A cryopump's 20 K panels need a cold enclosure at about 80 K, open towards the inlet below. Heights are measured down from the flat face of the first cold station, which carries it.

- Station: 100 mm across, six M4 threads on 90 mm starting at 30°, indium foil 0.2 mm thick. A slot in its face carries two sensor wires outwards from 30 mm radius; leave them a way in.
- The shield goes on from below, over a 60 mm block on the same axis.
- Near the mouth, four lugs are brazed to the inside from 220 to 233 mm down. They carry a baffle whose arms reach 136 mm radius.
- The vessel's wall is at 145 mm radius. A gauge stub ends at 144.5 mm, 126 mm down. The inlet face is 248.5 mm down. Keep 5 mm from all three.

Up to 27 W of room radiation arrives at the mouth. Any that gets inside should be absorbed, not reflected onto the panels. 300 a year.

The heat arrives at the rim and leaves at the far end, so conduction chooses the material. In 1.9 mm OFHC copper, 27 W along 240 mm of wall costs 27 × 0.24 / (500 × 0.00165) = 8 K.

A deep round cup in soft copper suits spinning, in annealed stages, at this volume. The 20 mm corner radius lets the metal flow over the mandrel.

Inside radius is 137.1 mm, just outside the baffle's arms. Outside it is 139 mm, which leaves 5.5 mm to the gauge stub and 6 mm to the wall. The rim stops 6.5 mm short of the inlet face.

The 70 mm hole in the closed end passes the 60 mm block and uncovers the inner end of the wire slot. Six 4.5 mm holes take the screws.

Nickel plating outside reflects the warm vessel's radiation. The inside is blackened to absorb what enters.

The part in CadQuery (millimetres):

```python
"""Shield, drawn mouth up. z = 0 is the inner face of the closed end, 2.1 mm below the station's face; z grows towards the mouth."""

import cadquery as cq

CLEAR = {4: 4.5, 5: 5.5, 6: 6.6}  # clearance holes
FOIL = 0.2  # indium in the cold joints
STATION1_Z = 250
STATION1_PCD = 90
SHIELD_D, SHIELD_T, SHIELD_RIM_Z, SHIELD_CORNER, SHIELD_HOLE = 278, 1.9, 8, 20, 70
SHIELD_R, SHIELD_Z = SHIELD_D / 2 - SHIELD_T, STATION1_Z - FOIL - SHIELD_T

shield = (
    cq.Workplane("XZ")
    .moveTo(SHIELD_HOLE / 2, 0)
    .lineTo(SHIELD_R - SHIELD_CORNER, 0)
    .tangentArcPoint((SHIELD_R, SHIELD_CORNER), relative=False)
    .lineTo(SHIELD_R, SHIELD_Z - SHIELD_RIM_Z)
    .lineTo(SHIELD_R + SHIELD_T, SHIELD_Z - SHIELD_RIM_Z)
    .lineTo(SHIELD_R + SHIELD_T, SHIELD_CORNER)
    .tangentArcPoint((SHIELD_R - SHIELD_CORNER, -SHIELD_T), relative=False)
    .lineTo(SHIELD_HOLE / 2, -SHIELD_T)
    .close()
    .revolve(360, (0, 0, 0), (0, 1, 0))
)

screws = (
    cq.Workplane("XY", origin=(0, 0, -SHIELD_T))
    .polarArray(STATION1_PCD / 2, 30, 360, 6)
    .circle(CLEAR[4] / 2)
    .extrude(SHIELD_T)
)

result = shield.cut(screws)
```
